A palm-sized fighting robot flies a cloth flag from its backpack. The pole comes loose in the carton and a child pushes it in.

- Socket: ABS, round, tapering 1:20. It is 3.11 mm across where the pole's foot should stop and 3.36 mm at its mouth, 5 mm higher. There are 2 mm to spare below.
- The tip should stand 34.5 mm above the foot.
- The flag's sleeve has a 3.8 mm bore. It slides on from the foot and must not come off over the top.
- A finger may push the tip sideways with 2.5 N. The pole should bend, not snap, and have no sharp end.
- It must hold by itself and still pull out by hand.
- 200,000 a year.

A pole that breaks is a returned toy, so I choose polypropylene, which bends a long way before it fails. The push acts 29.5 mm above the socket: 2.5 × 29.5 = 74 N·mm on a 3.4 mm section gives 19 MPa, where PP yields near 30.

The foot tapers 1:20 from 3.15 mm up to the full 3.5 mm over its first 7 mm. That is 0.04 mm more than the socket, so it wedges with a push. The taper is shallow enough to hold by friction, and as it wears the foot just sinks a little deeper.

The 3.5 mm shaft leaves the sleeve 0.3 mm of play. At the top a cap 4.1 mm across and 4.2 mm long stops the flag, and its end is rounded 0.7 mm. The mould parts along the axis, so cap and taper both come out without slides, and the gate is at the foot, where the socket hides it.

The part in FreeCAD (millimetres):

```python
"""Pole."""

import math

import FreeCAD as App
import Part
from FreeCAD import Vector

POLE_D = 3.5
POLE_TOP = 95
POLE_CAP = 4.1
POLE_CAP_L = 4.2
POLE_FOOT = 60.5
POLE_TAPER = 1 / 20
POLE_CONE = 7

top = POLE_TOP - POLE_FOOT
r = 0.7  # rounding of the cap's top edge
cx, cz = POLE_CAP / 2 - r, top - r

half = Part.makePolygon([
    Vector(cx, 0, top),
    Vector(0, 0, top),
    Vector(0, 0, 0),
    Vector((POLE_D - POLE_TAPER * POLE_CONE) / 2, 0, 0),
    Vector(POLE_D / 2, 0, POLE_CONE),
    Vector(POLE_D / 2, 0, top - POLE_CAP_L - 0.3),
    Vector(POLE_CAP / 2, 0, top - POLE_CAP_L),
    Vector(POLE_CAP / 2, 0, cz),
])
rounding = Part.Arc(
    Vector(POLE_CAP / 2, 0, cz),
    Vector(cx + r * math.sqrt(0.5), 0, cz + r * math.sqrt(0.5)),
    Vector(cx, 0, top),
).toShape()

profile = Part.Face(Part.Wire(half.Edges + [rounding]))
pole = profile.revolve(Vector(0, 0, 0), Vector(0, 0, 1), 360)

result = pole
Part.show(result)
```
